Job: hold the left shoulder's drive on the frame of a humanoid robot. We build 1,000 a year.

Datum: the shoulder axis, at the outer face of this piece; x outward, y backward, z up.

The drive stands on the inner side. Its nose is 58 across and 8 long, and round it are six M4 threads on 68, the first 30° from the y direction. The neck deck, 7 thick and 44 wide, butts against the inner face at x -8. Its M4 threads are at y ±13, z 43.5, and the screws come from outside, where the turning arm passes 1 mm away. The spine's front face is at y 51. From it come M4 screws at z -33 and -3, and a 4 mm dowel, 5 proud, at z -18, all at x -4.

The drive reacts with up to 100 N m about its axis, and the arm brings as much about the y direction when it hangs, and about z when it points forward. Indoor use.

Two neighbours at right angles, deck and spine, hold this plate along its top and back edges. The drive's nose asks for 8 mm of thickness, and that also gives the back edge room for M4 threads.

If the back edge alone took the 100 N m, its section 8 thick and 44 tall would see 100,000 / (8 x 44² / 6) = 39 MPa. The arm's 100 N m about y twists the same section: 100,000 / (0.295 x 44 x 8²) = 120 MPa of shear, about six sevenths of the 140 that 6061 bears.

About z, the arm's 100 N m would bend that section across its thickness: 100,000 / (44 x 8² / 6) = 213 MPa. With the 39 that is more than the 240 at which 6061 yields, and the spine's two M4 screws would give way before. So the deck has to take this load. Its far screw, 35 from the deck's edge, then pulls with 100,000 x 35 / (35² + 9²) = 2,700 N, where a countersunk M4 of class 8.8 bears 4,000. The plate just below the deck, 57 wide, sees 100,000 / (0.3 x 57 x 8²) = 91 MPa of shear. So 6061-T6 is enough, milled from plate, as long as the deck is screwed on.

The outline follows the load: a round of 40 radius about the 58 bore, a straight foot to the spine, and a shoulder up to the deck. The drive's screws are counterbored and the deck's countersunk, because the arm passes 1 mm from the outer face.

One dowel between the two spine screws sets the height. The M4 threads in the back edge are 10 deep.

CAD program (OpenSCAD, mm):

```openscad
// Left shoulder plate. x counts from the robot's middle and z from the hips' roll axes, so the brief's datum lies at (126, 0, 402).

$fn = 180;
eps = 0.01;

SHOULDER_Z = 402;
M4 = 4;
PITCH = 0.7;
CLEAR = 4.5;
COUNTERBORE = 7.6;
COUNTERSINK = 2.24;  // head of ISO 10642, times the thread
LEAD = 0.4;  // lead-in chamfer of seats, pilots and shaft ends
GAP = 1;  // between links that turn on each other
PIN_PLAY = 0.03;  // a clocking pin is so much under its hole

// Medium drive
case_d = 76;  // the reducer's diameter
nose = 58;  // pilot that the carrying link takes
seat = 8;  // thickness of that link's ring
mount_circle = 68;
mount_angles = [30:60:330];
ring_d = case_d + 4;

// Small drive
small_seat = 7;

SPINE_Y = 51;
FRAME_DOWEL = 4;
FRAME_DOWEL_LENGTH = 12;
DOWEL_PROUD = FRAME_DOWEL_LENGTH - 7;
SHOULDER_FACE = 127;
DECK_HALF = SHOULDER_FACE - GAP - seat;
NECK_Z = 450;
NECK_DECK_Z = NECK_Z - GAP - small_seat / 2;
DECK_END_SCREWS = [-13, 13];
SHOULDER_SCREWS = [[DECK_HALF + seat / 2, 369], [DECK_HALF + seat / 2, 399]];
SHOULDER_DOWEL = [DECK_HALF + seat / 2, 384];

r = ring_d / 2;
outer = DECK_HALF + seat;
corners = [[-r, -r, r], [SPINE_Y, -r, 3], [SPINE_Y, 4, 3], [22, 50, 8], [-22, 50, 8], [-r, 24, 30]];

function polar(radius, angles) = [for (a = angles) radius * [cos(a), sin(a)]];

function from_behind(spots) = [for (s = spots) [s[0], -s[1]]];

// Arc that rounds corner p = [u, v, radius] between its neighbours a and b.
function rounded(a, p, b) =
    let (
        heading = atan2(p[1] - a[1], p[0] - a[0]),
        turn = (atan2(b[1] - p[1], b[0] - p[0]) - heading + 360) % 360,
        reach = p[2] * tan(turn / 2),
        centre = [p[0], p[1]] - reach * [cos(heading), sin(heading)] + p[2] * [-sin(heading), cos(heading)],
        steps = ceil($fn * turn / 360)
    )
    [for (i = [0:steps])
        let (angle = heading - 90 + turn * i / steps)
        centre + p[2] * [cos(angle), sin(angle)]];

// A flat convex outline through corners [u, v, radius], counterclockwise.
module figure(corners) {
    n = len(corners);
    polygon([for (k = [0:n - 1])
        each rounded(corners[(k + n - 1) % n], corners[k], corners[(k + 1) % n])]);
}

// A face at x that looks outward; its spots are [y, z].
module flank(x, z = 0) {
    translate([x, 0, z]) rotate([90, 0, 90]) children();
}

// Holes down from a face.
module drill(spots, d, depth) {
    for (s = spots)
        translate([s[0], s[1], -depth]) cylinder(d = d, h = depth + eps);
}

// Blind threads, with the tap drill's run-on.
module tap(spots, thread, depth) {
    drill(spots, thread, depth);
    drill(spots, thread - PITCH, depth + 3 * PITCH);
}

// Blind pin holes, with the drill's run-on.
module ream(spots, d, depth) {
    drill(spots, d, depth);
    drill(spots, round((d - 0.2) * 10) / 10, depth + 1);
}

module countersink(spots, d) {
    depth = min(d / 2 - 1, 4);
    for (s = spots)
        translate([s[0], s[1], -depth])
            cylinder(r1 = d / 2 - depth, r2 = d / 2 + eps, h = depth + eps);
}

// What a link needs to carry a drive by its nose.
module drive_seat() {
    mount_spots = polar(mount_circle / 2, mount_angles);
    flank(outer, SHOULDER_Z) {
        drill([[0, 0]], nose, seat + eps);
        drill(mount_spots, CLEAR, seat + eps);
        drill(mount_spots, COUNTERBORE, M4 + 0.3);
    }
    flank(DECK_HALF, SHOULDER_Z)
        mirror([0, 0, 1]) countersink([[0, 0]], nose + 2 * LEAD);
}

// The holes in the edge that stands on the spine's front.
module on_spine() {
    translate([0, SPINE_Y, 0]) rotate([-90, 0, 0]) {
        ream(from_behind([SHOULDER_DOWEL]), FRAME_DOWEL + PIN_PLAY, DOWEL_PROUD + 1);
        tap(from_behind(SHOULDER_SCREWS), M4, 10);
    }
}

module plate() {
    spots = [for (y = DECK_END_SCREWS) [y, NECK_DECK_Z]];
    difference() {
        flank(DECK_HALF, SHOULDER_Z) linear_extrude(seat) figure(corners);
        drive_seat();
        flank(outer) {
            drill(spots, CLEAR, seat + eps);
            countersink(spots, COUNTERSINK * M4);
        }
        on_spine();
    }
}

plate();
```
